- Job: on a towed underwater vehicle, spread the load of a tow pivot pin over the inside of a 20 mm polyethylene side plate.
- Datum: y forward from the plate's tail, z up from its belly line.
- Pin: 16 mm, in any of six positions, y 667 to 777 at 22 pitch, z 187. Outboard it also passes a 15 mm steel block let into the plate.
- Load per pin: 2.5 kN, 5 kN in a snatch, acting 28 mm outside that block, anywhere from forward to straight up.
- A 20 mm stop bar at y 897, z 156.7 must be guided down and stopped after 13.5 mm. Its polyurethane buffer stands in a pocket in the side plate's inner face, y 873 to 921, z 117 to 173, and must be shut in.
- A nut holder on two M5 screws, 22 apart at z 156, follows the pin.
- Plate screws: M5 at y 290, 464 and 638, z 186, and at (927, 54); M8 at (703, 103). The last two also hold a 6 mm ballast plate, y 680 to 945, z 36 to 116, on the part's inner face; the M8's thread is in it. Guard screws: M5 at y 313 and 345, z 187.
- Clear of: lid underside z 200; cross bar y 804 to 820, z 178 to 194; nose cover from y 802, inner radius 93 about (898, 101).
- Sea water; polyethylene moves 4 mm a metre against steel. 24 a year.

The pin is a cantilever, so depth of grip matters. I use 10 mm 316 plate, welded to the block and reamed together with it: 25 mm of steel. In a snatch the edge pressure is 5,000 / (16 × 25) × (4 + 6 × 28/25) = 134 MPa, under the 205 of annealed 316.

A strip 30 mm high runs back to y 275 under the lid. From y 680 to 945 a lobe reaches down to z 36, so an upward pull is spread over the plate's height. From y 801 forward its top stops at 177.5, just under the cross bar.

Only the screw at y 638, near the pins, is threaded into the doubler. The far M5 holes are 9.5 wide: at y 290 the polyethylene moves about 1.7 mm, and the hole allows 2.25. Seven M5 threads take the nut holder at any pin position.

The stop bar's slot is 21 wide with 13 between centres, which gives the 13.5 stroke. Laser cutting suits the outline; holes are drilled and tapped afterwards.

The part in FreeCAD (millimetres):

```python
"""Doubler. Spreads the moment of the tow pivot pin over the plate's height, guides the stop bar, shuts its buffer in, and is a ledge 0.3 mm under the lid.
Here x is the side plate's y (forward), y is its z (up), and z runs through the doubler's thickness."""

import FreeCAD as App
import Part
from FreeCAD import Vector
from math import cos, radians, sin, tan

MID_Z = 103
TOP_ROW_Z = 186
STATIONS = [116 + 174 * k for k in range(5)]
FRONT_BAR_Y = STATIONS[-1]
BALLAST_BOLT = (703, MID_Z)
BALLAST_SCREW = (927, 54)
TOW_Z, TOW_PITCH, PIVOT_Y = 187, 22, 733
PIN_D = 16
TOW_YS = [PIVOT_Y + TOW_PITCH * k for k in range(-3, 3)]
WIDE_HOLE = {5: 9.5, 6: 8.5}
LID_Z = 200
BAR = 16
DOUBLER_T, DOUBLER_FROM, DOUBLER_KNEE, DOUBLER_TO, DOUBLER_LOW, DOUBLER_CHIN, DOUBLER_NOSE = 10, 275, 625, 915, 170, 143, 138
LAP = 20
FAIRING_FROM = FRONT_BAR_Y - LAP / 2
BALLAST_FROM = 680
BALLAST_TO = 945
BALLAST_LOW = 36
BALLAST_NOSE_R = 20
FOOT_Y = 329
FOOT_Z = 84
FOOT_SCREW = 16
YOKE_REST = -1.5
ARM_W = 32
KEEPER_DROP = 31
PEG_D = 20
PEG_Y = 897
PEG_STROKE = 13
PEG_GUIDE_W = 21
PEG_Z = TOW_Z + (PEG_Y - PIVOT_Y) * tan(radians(YOKE_REST)) - (ARM_W + PEG_D) / 2 / cos(radians(YOKE_REST))
CLEAR = {3: 3.4, 4: 4.5, 5: 5.5, 6: 6.6, 8: 9}


def rounded_outline(corners):
    """A face through corners (x, y, radius)."""
    points = [Vector(x, y, 0) for x, y, r in corners]
    count = len(points)
    arcs = []
    for k, corner in enumerate(points):
        r = corners[k][2]
        back = (points[k - 1] - corner).normalize()
        ahead = (points[(k + 1) % count] - corner).normalize()
        inward = (back + ahead).normalize()
        half = back.getAngle(ahead) / 2
        arcs.append((corner + back * (r / tan(half)), corner + inward * (r / sin(half) - r), corner + ahead * (r / tan(half))))
    edges = []
    for k, arc in enumerate(arcs):
        edges.append(Part.Arc(*arc).toShape())
        edges.append(Part.LineSegment(arc[2], arcs[(k + 1) % count][0]).toShape())
    return Part.Face(Part.Wire(edges))


FOOT_SCREWS = [(FOOT_Y + s * FOOT_SCREW, MID_Z + up * FOOT_Z) for up in (1, -1) for s in (-1, 1)]
DOUBLER_SCREWS = [(y, TOP_ROW_Z) for y in STATIONS[1:4]]
SLIDING_SCREWS, FIXED_SCREW = DOUBLER_SCREWS[:2], DOUBLER_SCREWS[2]


def peg_slot(width):
    """The stop bar's way down, from where it rests."""
    r = width / 2
    low, high = PEG_Z - PEG_STROKE, PEG_Z
    left, right = PEG_Y - r, PEG_Y + r
    return Part.Face(Part.Wire([
        Part.LineSegment(Vector(right, low, 0), Vector(right, high, 0)).toShape(),
        Part.Arc(Vector(right, high, 0), Vector(PEG_Y, high + r, 0), Vector(left, high, 0)).toShape(),
        Part.LineSegment(Vector(left, high, 0), Vector(left, low, 0)).toShape(),
        Part.Arc(Vector(left, low, 0), Vector(PEG_Y, low - r, 0), Vector(right, low, 0)).toShape(),
    ]))


DOUBLER_TOP, DOUBLER_STEP, DOUBLER_LOBE_TOP = LID_Z - 0.3, FAIRING_FROM - 1, TOP_ROW_Z - BAR / 2 - 0.5
DOUBLER = [(DOUBLER_FROM, DOUBLER_LOW, 5), (DOUBLER_KNEE, DOUBLER_LOW, 20), (DOUBLER_KNEE + DOUBLER_LOW - DOUBLER_CHIN, DOUBLER_CHIN, 10), (BALLAST_FROM, DOUBLER_CHIN, 10),
           (BALLAST_FROM, BALLAST_LOW, 10), (BALLAST_TO, BALLAST_LOW, BALLAST_NOSE_R), (BALLAST_TO, DOUBLER_NOSE, 20), (DOUBLER_TO, DOUBLER_LOBE_TOP, 20), (DOUBLER_STEP, DOUBLER_LOBE_TOP, 3), (DOUBLER_STEP, DOUBLER_TOP, 3), (DOUBLER_FROM, DOUBLER_TOP, 5)]
KEEPER_PLACES = [(TOW_YS[0] + TOW_PITCH * (k - 0.5), TOW_Z - KEEPER_DROP) for k in range(len(TOW_YS) + 1)]


def hole(at, d, depth):
    """A drilled hole, up from z = 0."""
    return Part.makeCylinder(d / 2, depth, Vector(at[0], at[1], 0))


# M5 threads, at their major diameter
DOUBLER_HOLES = [hole(p, 5, DOUBLER_T) for p in [FIXED_SCREW] + KEEPER_PLACES]
DOUBLER_HOLES += [hole(p, d, DOUBLER_T) for d, places in ((WIDE_HOLE[5], SLIDING_SCREWS + FOOT_SCREWS[:2] + [BALLAST_SCREW]), (CLEAR[8], [BALLAST_BOLT])) for p in places]


def tow_holes(thickness):
    """Drilled and reamed through block and doubler together, after welding."""
    return [hole((y, TOW_Z), PIN_D, thickness) for y in TOW_YS]


thickness = Vector(0, 0, DOUBLER_T)
holes = DOUBLER_HOLES + tow_holes(DOUBLER_T)

piece = rounded_outline(DOUBLER).extrude(thickness)
piece = piece.cut(peg_slot(PEG_GUIDE_W).extrude(thickness))
result = piece.cut(holes)
Part.show(result)
```
